The cleaning robot gets its water through an arm that turns freely above it and keeps the supply hose away from the tracks. Design that arm.

Everything is measured from the vertical turning axis. The arm starts in a stainless 304 head, 35 mm in diameter with an 18.5 mm bore, through a 20 mm side hole that rises outward at 4°. At its far end it carries a brass hose coupling. This has a 20.1 mm socket, 14 mm deep, and reaches 24 mm beyond the arm's end.

The robot's farthest corner passes at a radius of 790 mm. The coupling's mouth must clear it by at least 100 mm. The hose hangs from the coupling with 50 N. Water comes at up to 4 bar and 7 litres a minute. Outdoors, all year. 300 robots a year, one arm each.

Head and coupling both call for a 20 mm tube. It is also the water pipe, so I use 304 stainless: it does not rust, it welds to the head, and it takes the silver braze at the coupling. The piece is tube sawn to length.

It starts 10 mm from the axis, just outside the head's bore, and is 886 mm long. The coupling's mouth then turns at 920 × cos 4° = 918 mm, which clears the corner by 128 mm.

The wall is set by bending where the tube leaves the head: 50 N × 0.90 m = 45 N m. With a 2 mm wall the section modulus is 464 mm³ and the stress 97 MPa. A 1 mm wall would see 167 MPa, too near the yield of a welded tube for a hose that can snag. The 16 mm bore passes 7 L/min at only 0.6 m/s.

The model, in build123d:

```python
"""Pole. z runs outward along the tube; z = 0 is its inner end, 10 mm from the turning axis."""

from functools import cache
from build123d import *

POLE_D = 20
POLE_WALL = 2
POLE_ROOT = 10
POLE_END = 896


def half_section(points):
    """(radius, z) points, to be revolved about z."""
    with BuildSketch(Plane.XZ) as sketch:
        Polygon(*points, align=None)
    return sketch.sketch


def ring(inner, outer, z0, z1, edge=0):
    """The half section of a ring. Its edges are broken by edge; at 0 they stay square."""
    a, b, e = inner / 2, outer / 2, edge
    if not edge:
        return half_section([(a, z0), (b, z0), (b, z1), (a, z1)])
    return half_section([(a + e, z0), (b - e, z0), (b, z0 + e), (b, z1 - e), (b - e, z1), (a + e, z1), (a, z1 - e), (a, z0 + e)])


@cache
def make_pole():
    with BuildPart() as pole:
        revolve(ring(POLE_D - 2 * POLE_WALL, POLE_D, 0, POLE_END - POLE_ROOT), Axis.Z)
    return pole.part


result = make_pole()
```
